Your part is a post that keeps two decks of a quadcopter 28 mm apart, just behind the nose camera. Datum: centre of its foot on the lower deck, z up.

An M3 screw comes up through the lower deck and enters 5.5 mm. Another comes down at z = 28 and enters 3.8 mm. The lower one is tightened to 0.8 N m, the upper one to 0.3 N m. The decks are laminate with 3.2 mm holes, so the post's ends must bear round those.

An action camera on the upper deck pushes with up to 16 N in hard turns, shared by four supports: take 4 N sideways at the top. The camera's lead runs past the post and must not be cut by it. It lives outdoors and has to be light. Two go into each frame, so 10,000 a year.

A round post with a thread in each end is a bar-turning job, and 6061 aluminium keeps it near 1 g.

The outside is 5 mm. At the threaded foot, 4 N × 28 mm = 112 N mm meets a section modulus of about 10.7 mm³ (5 mm outside, 3 mm inside), so the stress is about 10 MPa. After chamfering, each end bears on a ring of 7.2 mm² round the deck's 3.2 mm hole. The lower screw's pull of about 1330 N presses it at 185 MPa, so the laminate there must be tested.

The 2.5 mm tapping hole runs right through, which saves mass. M3 threads reach 7 mm in from both ends, more than either screw needs, so the post can go in either way up. A 0.3 mm chamfer takes the sharp edge off each end. Black anodising protects it outdoors.

The model, in CadQuery:

```python
"""Long standoff."""

import cadquery as cq

PLATE_T = 2.5
ARM_T = 5.5
SHORT_STANDOFF = 20
LONG_STANDOFF = SHORT_STANDOFF + PLATE_T + ARM_T
M3 = 3
M3_PITCH = 0.5
M3_CORE = M3 - M3_PITCH
LEAD_IN = 0.3
STANDOFF_D = 5
STANDOFF_TAP = 7
length = LONG_STANDOFF

post = (
    cq.Workplane("XY")
    .circle(STANDOFF_D / 2)
    .extrude(length)
    .edges("%CIRCLE")
    .chamfer(LEAD_IN)
    .faces(">Z")
    .workplane()
    .hole(M3_CORE)
    .faces(">Z")
    .workplane()
    .hole(M3, STANDOFF_TAP)
    .faces("<Z")
    .workplane()
    .hole(M3, STANDOFF_TAP)
)

result = post
```
